The base plate is the bottom of an upright, foam-insulated incubator cabinet and passes its weight to the castors. x runs from the centre line, y back from the door frame's face.
- Side panels: inner faces at x ±374, with a 1 mm inside bend at the foot. Their rear flanges, at x ±355 to ±375 and y 813 to 814, end 1 mm above the plate.
- Front sheets end at y 1; the rear panel's inner face is at y 814.
- Upright returns of the door frame cross the plate's plane at x ±320 to ±322 and ±373 to ±374. All reach y 21. The outer ones have 1 mm inside bends at the front.
- Two castor bars, 720 x 100 mm, lie underneath at y 120 and 695.
- Load: 212 kg of cabinet and 1,200 N of samples. On uneven floors two castors carry it all, 1,640 N each, with the wheel's contact 38 mm off the castor's axis.
- Neighbours are stainless 304; floors may be wet.
- 200 a year.

The castors decide the thickness. With 1,640 N acting 38 mm off its axis, a castor twists its bar with 1,640 x 38 = 62 N m. I let the plate ahead of the bar and the plate behind it take half each, over a width of about 200 mm. Sheet of 3 mm then sees 31,000/(200 x 3²/6) = 104 MPa, half of the yield stress of about 210 MPa. Sheet of 2 mm would see 233 MPa and yield.

The plate is laser-cut from stainless 304, which welds to its neighbours and needs no paint on a wet floor. It stays flat, 746 x 813 mm, and ends 1 mm short of each side panel to clear the bend at the foot.

Two front slits, 4 mm wide and ending at y 22, take the paired returns with 1 mm to spare all round. The front corners are stepped in by 1 mm to clear the outer returns' bends. The rear corners have notches of 19 x 2 mm, which leave the side panels' rear flanges 1 mm of room should these reach lower.

The part in FreeCAD (millimetres):

```python
"""Base plate."""

import FreeCAD as App
import Part
from FreeCAD import Vector

T = 1  # the usual folded sheet; inside radii are one thickness
WIDTH, DEPTH = 750, 815
JAMB, REBATE = 54, 21
OPEN_W = WIDTH - 2 * JAMB
BASE_T = 3
FLANGE = 20


def rectangle(x, y, width, depth):
    """A flat face centred on x, y."""
    return Part.makePlane(width, depth, Vector(x - width / 2, y - depth / 2, 0))


def plan(inset=0):
    """The inside of the shell from above, slit for the jambs' returns and notched for the sides' flanges."""
    sheet = rectangle(0, DEPTH / 2, WIDTH - 2 * (T + inset), DEPTH - 2 * T)
    cutouts = []
    for side in (-1, 1):
        for span in (OPEN_W, WIDTH - 2 * T):
            cutouts.append(rectangle(side * span / 2, 0, 4 * T, 2 * REBATE + 2))
        cutouts.append(rectangle(side * WIDTH / 2, DEPTH, 2 * FLANGE + 2, 6 * T))
    return sheet.cut(cutouts).Faces[0]


result = plan(T).extrude(Vector(0, 0, BASE_T))
Part.show(result)
```
